Design the vented lid of an arc chute. It lets gas out upward and holds down the loose parts below; 9,000 a year.

Datum: the chute's top face, midway between two M4 screws 82.4 mm apart, which also hold the chute on the breaker.

- The chute's top is 83.5 mm wide, from 16 mm ahead to 77 behind, with a round ear of 10.9 mm about each M4 screw. It has two 3 mm pilot holes 74 mm apart, 69 mm behind.
- A loose baffle lies flush in it, open over 56.8 x 78.6 mm from 7.3 mm ahead. Hold its rim down.
- Baffle slots: 13, each 50 x 2.6 mm at 5.5 mm pitch, the first centred 3.3 mm ahead. Gas must find no straight way up.
- A steel screen's two ears, 55.4 mm apart outside, stand 2.4 mm proud from 3 mm ahead to 67 behind. Stop them from lifting.

Neighbouring lids follow at 95 mm pitch. Screw heads start 84 mm behind and must stay reachable. The lid meets hot gas from faults up to 80 kA, beside live parts.

Hot gas and live parts call for an insulator that doesn't melt, so the lid is pressed in BMC, 5.5 mm thick.

- **Hollow:** 56 x 78 mm and 2.5 mm deep underneath. It takes the screen's ears with 0.1 mm to spare, and the face round it presses on the baffle's rim.
- **Vents:** 13 slots of 50 x 2.6 mm, set half a pitch, 2.75 mm, from the baffle's. Since they are narrower than that, no slot overlaps one below and the gas has to turn. Bars of 2.9 mm remain between them.
- **Tooling:** the slots run from the top to the hollow's floor, where the two halves of the tool meet. They need no slides.
- **Ears:** the M4 screws stand so far out that the plate, 86 mm wide, needs round ears. These reach 46.9 mm from the middle and stay 1.2 mm from the next lid's.
- **Screw seats:** recesses 3 mm deep take the heads and leave 2.5 mm of material under them.

CAD program (OpenSCAD, mm):

```openscad
// Chute cap, the vented lid. z = 0 is the chute's top face and y runs to the rear;
// the brief's datum lies at x = 0, y = 137.

$fn = 96;

eps = 0.01;
SIDES = [1, -1];  // right, left
DRAFT = 1;
CHUTE_Y = [124, 214];
SPLITTER_YS = [for (k = [0:13]) 131 + 5.5 * k];
CHUTE_TOP = 360.5;
CAP_TOP = 366;
CAP_FLOOR = 2.5;
CAP_SCREWS = [for (s = SIDES) [s * 37, 206]];
CHUTE_BOLTS = [for (s = SIDES) [s * 41.2, 137]];  // M4, through this lid and the chute into the breaker
CHUTE_EAR_D = 11.4;

height = CAP_TOP - CHUTE_TOP;
bore_depth = height - CAP_FLOOR;

// How far a drafted wall moves over a given depth.
function inset(depth) = depth * tan(DRAFT);

// A rounded block that narrows upwards; its nominal size is at z = 0.
module drafted_rect(u0, u1, v0, v1, r, start, end) {
    hull()
        for (x = [u0 + r, u1 - r], y = [v0 + r, v1 - r])
            translate([x, y, start])
                cylinder(h = end - start, r1 = r - inset(start), r2 = r - inset(end));
}

// A slot that narrows from the top face down to the pocket.
module splitter_slot(width, depth) {
    low = inset(bore_depth + eps);
    high = inset(-eps);
    bottom = [width - 2 * low, depth - 2 * low];
    top = [width - 2 * high, depth - 2 * high];
    translate([0, 0, CAP_FLOOR - eps])
        linear_extrude(height = bore_depth + 2 * eps,
                       scale = [top[0] / bottom[0], top[1] / bottom[1]])
            square(bottom, center = true);
}

// A screw hole with a drafted counterbore from the top face.
module screw_hole(d, head_d) {
    translate([0, 0, -eps])
        cylinder(h = CAP_FLOOR + 2 * eps, d = d);
    translate([0, 0, CAP_FLOOR])
        cylinder(h = bore_depth + eps,
                 d1 = head_d - 2 * inset(bore_depth),
                 d2 = head_d + 2 * inset(eps));
}

difference() {
    union() {
        drafted_rect(-43, 43, CHUTE_Y[0] - 3, CHUTE_Y[1] + 3, 3, 0, height);
        for (p = CHUTE_BOLTS)
            translate(p)
                cylinder(h = CAP_FLOOR, d1 = CHUTE_EAR_D, d2 = CHUTE_EAR_D - 2 * inset(CAP_FLOOR));
    }

    drafted_rect(-28, 28, CHUTE_Y[0] + 6, CHUTE_Y[1] - 6, 2, -eps, CAP_FLOOR);

    for (k = [1:len(SPLITTER_YS) - 1])
        translate([0, SPLITTER_YS[k], 0])
            splitter_slot(50, 2.6);

    for (p = CAP_SCREWS)
        translate(p)
            screw_hole(3.9, 7.5);

    for (p = CHUTE_BOLTS)
        translate(p)
            screw_hole(4.5, 9);
}
```
